- Closes a window in the connector plate of a robot's base and carries the board with the encoder batteries. Taking off the lid must bring the board out with it.
- Datum: the window's centre. The window is 140 x 84 mm, in a 4 mm steel plate.
- The plate has four M4 threads at ±80 and ±40 mm.
- A flat rubber gasket, 2 mm thick, lies between plate and lid.
- The board is 130 x 76 x 1.6 mm, with holes for M3 at ±60 and ±33 mm. It needs about 6 mm of air behind the lid. Cable screens are earthed through its screws.
- Paper dust and the odd splash, IP54. 400 a year.

The lid has to overlap the window and reach past the M4 screws. At 180 x 104 mm it leaves the gasket 20 mm of land at the ends and 10 along the sides.

It is a flat laser-cut sheet of S235, 2 mm thick. Steel lets the board's screens find earth through the metal. The gasket insulates the lid from the plate, so the path runs through the four corner screws. Paint must be kept out of the standoffs' holes and the plate's threads, and off the lid's outer face under the corner screws' heads, 8 mm across. The corner screws pass 4.5 mm holes. Four 4.2 mm holes take pressed-in standoffs, so the board is fixed to the lid and passes the window with 5 and 4 mm to spare.

The seal has two doubts. The long sides have no screw over 160 mm, so the sheet bows. To squeeze solid rubber by a fifth takes about 7 N on each mm of side, and that would bow a sheet held only at its corners by some 8 mm. So with solid rubber the middle of the long sides wouldn't be pressed at all, and dust and splashes could get in. The gasket's designer is therefore asked for soft closed-cell sponge rubber, also 2 mm thick, which gives by a quarter at about 0.03 MPa, or 0.3 N on each mm of a side's 10 mm land. The corner screws are tightened until the sponge beside them is 1 mm thick. It pushes harder toward the corners than in the middle, and bows the sheet about as an even 0.4 N/mm would: 8 x 0.4 / 7, or some 0.5 mm. The middle is then still squeezed by 1 - 0.5 = 0.5 mm, a quarter, which is half the squeeze of the corners. And the standoffs go right through the lid, so only their screws close them. Both need a dust and splash test. The model shows only the bare sheet, and its comments name the lid's areas to be kept free of paint.

The model, in build123d:

```python
"""Battery lid."""

from build123d import *

def grid(us, vs):
    return [(u, v) for u in us for v in vs]


def both(size):
    return -size, size


CLEARANCE = {3: 3.4, 4: 4.5, 5: 5.5, 6: 6.6, 8: 9, 10: 11, 12: 13.5, 16: 17.5, 20: 22}
BATTERY_LID = (180, 104)
BATTERY_LID_T = 2  # it bows between its screws, so its gasket must be of soft sponge rubber
BATTERY_LID_SCREWS = grid(both(80), both(40))  # they earth the lid: no paint under their heads, 8 across
BOARD_SCREWS = grid(both(60), both(33))
STANDOFF_D = 4.2  # no paint in these holes


def oblong(plane, w, h, r):
    with BuildSketch(plane) as sketch:
        RectangleRounded(w, h, r)
    return sketch.sketch


def discs(plane, d, spots=((0, 0),)):
    with BuildSketch(plane) as sketch:
        with Locations(*spots):
            Circle(d / 2)
    return sketch.sketch


def pierce(d, spots, thickness):
    extrude(discs(Plane.XY, d, spots), thickness, mode=Mode.SUBTRACT)


with BuildPart() as lid:
    extrude(oblong(Plane.XY, *BATTERY_LID, 6), BATTERY_LID_T)
    pierce(CLEARANCE[4], BATTERY_LID_SCREWS, BATTERY_LID_T)
    pierce(STANDOFF_D, BOARD_SCREWS, BATTERY_LID_T)

result = lid.part
```
